A small humanoid pushes and lifts light things with hands that do not grip. The left one hangs from the flat underside of a bracket web 20 mm wide, with four 2.2 mm holes, for M2 screws from above with nuts under the hand, on a 14 mm circle round the forearm's centreline, and an 8.6 mm hole in their middle. It must scoop up 100 g at its tip, about 60 mm below that face, and take the knocks when the robot, 1.2 kg, falls on it. It should read as a hand, with the thumb forward and the palm toward the body, and have no sharp points for pupils. The yearly need is 1,000.

With no moving fingers, the hand can be one bent sheet: 5052, 1.5 mm thick, laser-cut and folded. The load is small: 100 g at 62 mm is 0.06 N·m. The thickness is there for falls.

A wrist flap lies under the bracket and takes the four screws. From it the back of the hand drops 11 mm outside the centreline, 35 mm wide, so the palm side stays open for what is lifted. At 47.5 mm down the fingers bend inward by 45° and run on for 17 mm. That makes the scoop and brings the tip to about 62 mm.

Both side edges fold toward the palm: in front a tapering thumb, behind a plain flange 15 mm deep, its bend included. They keep an object from sliding off sideways, and they stiffen the back between 13 and 39 mm down. Free corners are rounded by 2 to 5 mm. Six small holes of 1.2 mm mark the ends of the side and finger bends.

The model, in CadQuery:

```python
"""Left hand."""

import math
import cadquery as cq

HORN_CIRCLE = 7  # radius of the circle of the four screw holes
SILVER = 1.5
CLEAR = 2.2
YOKE_W = 20
HUB_HOLE = 8.6
WEB_HOLES = [(i * HORN_CIRCLE / math.sqrt(2), j * HORN_CIRCLE / math.sqrt(2)) for i in (1, -1) for j in (1, -1)]
HAND_W, HAND_L, HAND_OUT, HAND_TIP, HAND_TIP_W, HAND_CURL = 35, 47.5, 11, 17, 32, 45
HAND_SIDE = (13, 39)  # the bends of the side flanges begin and end this far down
HAND_REAR, THUMB = 12, 16.5
PIP = 1.2
PIP_IN = 1.2
X, Y, Z = cq.Vector(1, 0, 0), cq.Vector(0, 1, 0), cq.Vector(0, 0, 1)


def sin(angle):
    return math.sin(math.radians(angle))


def cos(angle):
    return math.cos(math.radians(angle))


def both_sides(half):
    """An outline from its half at +u."""
    return [*half, *[(-u, *rest) for u, *rest in reversed(half) if u]]


def either_side(points):
    return [(k * y, z) for y, z in points for k in (1, -1)]


def outline(points, holes=()):
    """A sketch through corners (u, v) or (u, v, radius), less holes (diameter, places)."""
    corners = [p[:2] for p in points]
    sketch = cq.Sketch().polygon([*corners, corners[0]])
    for u, v, *radius in points:
        if radius:
            sketch = sketch.reset().vertices(cq.selectors.NearestToPointSelector((u, v, 0))).fillet(radius[0])
    for d, places in holes:
        sketch = sketch.reset().push(places).circle(d / 2, mode="s")
    return sketch.reset()


def fold(at, out, up, length, t, angle=90):
    """The bend that starts at `at` on the outer face of a sheet running along `out`, and turns it toward `up`."""
    start = cq.Plane(origin=cq.Vector(at) + up * (t / 2), xDir=up, normal=out)
    return cq.Workplane(start).rect(t, length).revolve(angle, (1.5 * t, 0, 0), (1.5 * t, 1, 0))


def make_left_hand():
    """It hangs under z = 0, with its back at +Y and the thumb at +X."""
    root, half = 2 * SILVER, HAND_W / 2
    first, last = HAND_SIDE
    knuckle = cq.Vector(0, HAND_OUT - root, -HAND_L) + cq.Vector(0, cos(HAND_CURL), -sin(HAND_CURL)) * root
    fingers = cq.Plane(origin=knuckle, xDir=X, normal=cq.Vector(0, -cos(HAND_CURL), sin(HAND_CURL)))
    y = HAND_OUT - root
    thumb = [(y, -first), (y - 4.5, -first, 3), (y - THUMB, -last - 4.5, 5), (y - 6.5, -last - 8.5, 5), (y - 1.5, -last, 1), (y, -last)]
    pips = either_side([(half - PIP_IN, -first - 2), (half - PIP_IN, 2 - last), (HAND_TIP_W / 2 - 2, PIP_IN - HAND_L)])
    heel = [(y, -first), (y - HAND_REAR, -first - 1, 2), (y - HAND_REAR, -last + 1, 2), (y, -last)]
    wrist = both_sides([(half, y), (half, -YOKE_W / 2, 4)])
    back = both_sides([(half, -root), (half, -last - 1), (HAND_TIP_W / 2, -HAND_L)])
    tips = both_sides([(HAND_TIP_W / 2, 0), (HAND_TIP_W / 2, -HAND_TIP, 2)])

    hand = (
        cq.Workplane("XY")
        .placeSketch(outline(wrist, [(HUB_HOLE, [(0, 0)]), (CLEAR, WEB_HOLES)]))
        .extrude(-SILVER)
    )
    hand = hand.union(fold((0, y, 0), Y, -Z, HAND_W, SILVER))
    hand = hand.union(
        cq.Workplane("XZ", origin=(0, HAND_OUT, 0)).placeSketch(outline(back, [(PIP, pips)])).extrude(SILVER)
    )
    for k in (1, -1):
        hand = hand.union(fold((k * half, HAND_OUT, -(first + last) / 2), X * k, -Y, last - first, SILVER))
    hand = hand.union(
        cq.Workplane("YZ", origin=(half + SILVER, 0, 0)).placeSketch(outline(thumb)).extrude(SILVER)
    )
    hand = hand.union(
        cq.Workplane("YZ", origin=(-half - root, 0, 0)).placeSketch(outline(heel)).extrude(SILVER)
    )
    hand = hand.union(fold((0, HAND_OUT, -HAND_L), -Z, -Y, HAND_TIP_W, SILVER, HAND_CURL))
    return hand.union(cq.Workplane(fingers).placeSketch(outline(tips)).extrude(SILVER))


result = make_left_hand()
```
